- Job: in a racing quadcopter, hold the roots of four separate arms down on the bottom deck.
- Datum: craft centre, x right, y forward, z up from the arms' top faces, which are level.
- The arms run outward at 39.9 degrees to the x axis, one in each quadrant.
- M3 bolts come up through deck and arms at (±7, ±6) and (±15.25, ±15.25). They are tightened from below with one key. A spanner can't get at the top side once the craft is built.
- A circuit board is carried over the four outer bolts, its underside at z = 6.5.
- A 10 mm capacitor lies ahead, from y = 24 forward, within x = ±5. Its bare leads slope back and up to the board at (-7.7, 17.5) and (-2.7, 17.5).
- Each arm lifts with 10 N at 104.9 mm from the centre.
- Strong vibration and crashes, outdoors.
- Quantity: 2,000 a year.

With no access from above, the nuts must be captive. I press knurled M3 nuts into eight 4.2 mm holes. 6061-T6 is soft enough for the knurl to bite and stiff enough to spread the clamp. The plate is routed from 2 mm sheet and anodised.

If an arm's two bolts alone resist the lift, the outer one carries 10 x 95.7/12.3 = 78 N, which is small for an M3 bolt.

The outline is a squat X that reaches 26.5 mm out along each arm. That puts the clamp's edge 5 mm beyond the outer bolt and shortens the free arm. Deep notches at front and rear save mass, and the front one keeps the metal away from the capacitor's bare leads. Nearly 3 mm or more is left round every nut hole. There is a 5 mm hole in the middle.

At 2 mm thick, the plate leaves 4.5 mm below the board for nut heads and spacers.

The model, in OpenSCAD:

```openscad
// Clamp plate.

$fn = 96;
eps = 0.01;

CORNERS = [[1, 1], [-1, 1], [-1, -1], [1, -1]];
STACK = 30.5;  // standard board pattern, M3
CLAMP_T = 2;
PRESS_HOLE = 4.2;
ROOT_BOLT = [7, 6];  // inner bolt of each arm
ARM_BOLTS = [for (p = [ROOT_BOLT, [STACK / 2, STACK / 2]], s = CORNERS) [s.x * p.x, s.y * p.y]];
ROOT_LOBE = [[14.8, 6.2, 3], [23.4, 13.4, 1.5], [16.8, 21.3, 1.5]];  // over each arm's root
CLAMP_EDGE = [[0, 6.4, 3], [12.5, 20.3, 2], [16.8, 21.3, 1.5]];
CLAMP_HOLE = 5;

function xy(c) = [c.x, c.y];
function unit(v) = v / norm(v);
function reversed(list) = [for (i = [len(list) - 1:-1:0]) list[i]];

// The arc that rounds corner c, between its neighbours a and b.
function fillet_arc(a, c, b) =
    let (
        u = unit(xy(a) - xy(c)),
        v = unit(xy(b) - xy(c)),
        half_angle = acos(u * v) / 2,
        centre = xy(c) + unit(u + v) * c[2] / sin(half_angle),
        start = xy(c) + u * c[2] / tan(half_angle) - centre,
        from = atan2(start.y, start.x),
        turn = sign(u.y * v.x - u.x * v.y) * (180 - 2 * half_angle),
        steps = max(1, ceil(abs(turn) * $fn / 360))
    )
    [for (i = [0:steps]) centre + c[2] * [cos(from + turn * i / steps), sin(from + turn * i / steps)]];

// A face through [x, y, radius] corners.
module outline(corners) {
    n = len(corners);
    polygon([
        for (i = [0:n - 1])
            each fillet_arc(corners[(i + n - 1) % n], corners[i], corners[(i + 1) % n])
    ]);
}

function both_sides(half) =
    concat(half, [for (c = reversed(half)) if (c.x != 0) [-c.x, c.y, c[2]]]);

function four_ways(quarter) =
    both_sides(concat([for (c = reversed(quarter)) [c.x, -c.y, c[2]]], quarter));

module hole(d) {
    translate([0, 0, -eps])
        cylinder(d = d, h = CLAMP_T + 2 * eps);
}

module plate() {
    difference() {
        linear_extrude(CLAMP_T)
            outline(four_ways(concat([ROOT_LOBE[0], ROOT_LOBE[1]], reversed(CLAMP_EDGE))));
        for (p = ARM_BOLTS)
            translate(p)
                hole(PRESS_HOLE);
        hole(CLAMP_HOLE);
    }
}

plate();
```
